- Hangs one half of a robot figure's skirt, about 2 kg, on a steel waist plate. One serves each half.
- Datum: the waist plate's top face, on the figure's vertical axis. The plate's radius is 108 mm.
- The trunk's floor lies 6 mm above the plate, on four round spacers of 16 mm diameter, 24 mm to each side of the axis and 76 mm before and behind it.
- The skirt half is a 3 mm ABS shell. Its inside radius is about 118 mm at 5 mm above the plate, and widens downward.
- The two halves meet in a plane across the figure, through the axis. Each slides off level, one forward and one backward, with the trunk standing.
- The skirt mustn't rub on the trunk.
- Indoors, dry; 300 a year.

The cap has to slide into a 6 mm slot and rest there, so it is a flat half ring, 5 mm thick, with 1 mm left under the trunk. ABS sheet bonds well to the ABS shell, and a CNC router cuts the whole outline, so no mould or die is needed. A laser would melt the edges of ABS this thick and give off toxic fumes, hydrogen cyanide among them.

Its outer edge has the shell's inside radius at the cap's upper face. The shell widens below that, which leaves a thin wedge for the adhesive.

The inner cut-out is 65 mm wide and reaches 84.5 mm from the axis, so it passes the spacers with 0.5 mm to spare and then centres the skirt on them. Its two corners at the seam are chamfered by 4 mm to find the spacers when a fitter pushes the half home blind. Each cap stops 0.15 mm short of the seam plane, so that the halves close. Both halves take the same piece, turned round.

The part in CadQuery (millimetres):

```python
"""Skirt cap. Bonded into the top of a half."""

import cadquery as cq

BUTT = 0.15                 # a half shell is trimmed this far short of its seam
SKIRT_CAP_T = 5


def corners(x, y):
    return [(x, y), (-x, y), (-x, -y), (x, -y)]


WAIST_SCREWS = corners(24, 76)
WAIST_SPACER_D = 16

r = 117.6                   # inside of the skirt at its top
(x, y), seat = WAIST_SCREWS[0], WAIST_SPACER_D / 2 + 0.5

opening = (
    cq.Workplane("XY")
    .rect(2 * (x + seat), 2 * (y + seat))
    .extrude(SKIRT_CAP_T)
    .edges("|Z")
    .fillet(seat)
)
half = (
    cq.Workplane("XY")
    .box(3 * r, 2 * r, SKIRT_CAP_T, centered=(True, False, False))
    .translate((0, BUTT, 0))
)
cap = (
    cq.Workplane("XY")
    .circle(r)
    .extrude(SKIRT_CAP_T)
    .cut(opening)
    .intersect(half)
    .edges("|Z")
    .edges(cq.selectors.BoxSelector((-r / 2, BUTT - 1, -1), (r / 2, BUTT + 1, SKIRT_CAP_T + 1)))
    .chamfer(4)
)

result = cap
```
